This part presses a ball into its cup at the end of a handlebar, so that a hand grip stays at the angle it was set to. Distances run outward from the ball's centre, along the bar's line.

- Ball: 32 mm diameter, with a neck 18 mm thick.
- The neck must move from straight out to 55° toward the operator.
- Cup: 54 mm across, its face 1 mm behind the ball's centre. It has three M4 threads, 12 mm deep, on a 43 mm circle, at 60°, 180° and 300° from the operator's direction.
- The joint is set with a key and must hold 33 N m by friction.
- No screw head may stand proud, since hands pass over it.
- Needed: 20 a year.

The cap has to squeeze the ball before it meets the cup. Its face therefore starts 1 mm outside the ball's centre, which leaves a 2 mm gap between the two. Whether the squeeze holds 33 N m is to be tested.

A slot 22 mm wide runs from the middle out through the rim on the operator's side and lets the 18 mm neck sweep. The rest of the spherical seat keeps hold of the ball.

It is turned from 6061 bar to 54 mm diameter; the slot and screw seats are then milled. The seats are sunk to 8 mm, so an M4 × 20 screw reaches 11 mm into the cup and its head lies below the 18 mm top. Between seat and slot 3.6 mm of metal remains. An 11 mm radius rounds the outer edge for the hands.

The model, in build123d:

```python
"""Ball cap."""

from math import cos, radians, sin
from build123d import *

def circle_of(radius, angles):
    return [(radius * cos(radians(a)), radius * sin(radians(a))) for a in angles]


CLEAR = {4: 4.5, 5: 5.5, 6: 6.6, 8: 9, 10: 11, 12: 13.5}
CBORE = {4: 8, 5: 9.5, 8: 15}
BALL_D = 32
BALL_GAP = 1
CUP_D = 54
CUP_SCREWS = circle_of(21.5, (60, 180, 300))
BALL_CAP_L, BALL_CAP_R, BALL_CAP_SEAT, BALL_SLOT_W = 18, 11, 8, 22


def at_height(z, points):
    return Locations(*[(x, y, z) for x, y in points])


def nearest(vertices, *points):
    return [vertices.sort_by_distance(p)[0] for p in points]


with BuildPart() as cap:
    with BuildSketch(Plane.XZ) as section:
        with Locations((0, BALL_GAP)):
            Rectangle(CUP_D / 2, BALL_CAP_L - BALL_GAP, align=Align.MIN)
        fillet(nearest(section.vertices(), (CUP_D / 2, BALL_CAP_L)), BALL_CAP_R)
        Circle(BALL_D / 2, mode=Mode.SUBTRACT)
    revolve()
    with BuildSketch():
        SlotCenterPoint((CUP_D / 4, 0), (CUP_D / 2, 0), BALL_SLOT_W)
    extrude(amount=BALL_CAP_L, mode=Mode.SUBTRACT)
    with at_height(BALL_CAP_L, CUP_SCREWS):
        CounterBoreHole(CLEAR[4] / 2, CBORE[4] / 2, BALL_CAP_L - BALL_CAP_SEAT)

result = cap.part
```
